Air has to cross from one valve housing to the next in our pocket cornet. Please design the short passage piece between them. There are two per instrument, 1,200 a year, and both are the same.

The housings are brass cylinders of 20 mm outside diameter and 17 mm bore, standing parallel with their axes 26 mm apart. Each has an 11 mm round port facing the other, on the line that joins the axes. Take one housing's axis as datum.

The piece is joined to both housings permanently by torch, before any other soldering, and must stay tight at 0.1 bar with wet breath inside. It must not reach into either bore, where a piston slides with 0.03 mm of play. It also helps hold the housings together in the player's grip.

Only 26 - 20 = 6 mm separates the housings, too little for sockets or flanges. The knuckle is therefore a plain tube whose ends are coped to the 20 mm cylinders and brazed on as saddles.

Its bore is 11 mm, equal to the ports, so the air meets no step. The outside is 12.5 mm, which gives a 0.75 mm wall for the braze to run along. After coping it is 6 mm long at its shortest and 10.4 mm at the sides, where it wraps the housings. Since it stops at their outer surface, it stays 1.5 mm behind the piston bores.

I cut it from C360, which bores and copes cleanly, tumble it to remove burrs that could reach a piston, and nickel it with the finished body.

The part in FreeCAD (millimetres):

```python
"""Valve knuckle."""

import FreeCAD as App
import Part
from FreeCAD import Vector

TUBE = 12.5
PITCH = 26
CASING_D = 20
PORT_D = 11


def cope(body, place, d=CASING_D):
    """Cuts the saddle for a tube whose axis is the z of place."""
    tube = Part.makeCylinder(d / 2, 2 * CASING_D, Vector(0, 0, -CASING_D))
    tube.Placement = place
    return body.cut(tube)


post = Part.makeCylinder(TUBE / 2, PITCH).cut(Part.makeCylinder(PORT_D / 2, PITCH))
for z in (0, PITCH):
    post = cope(post, App.Placement(Vector(0, 0, z), App.Rotation(Vector(1, 0, 0), 90)))

result = post
Part.show(result)
```
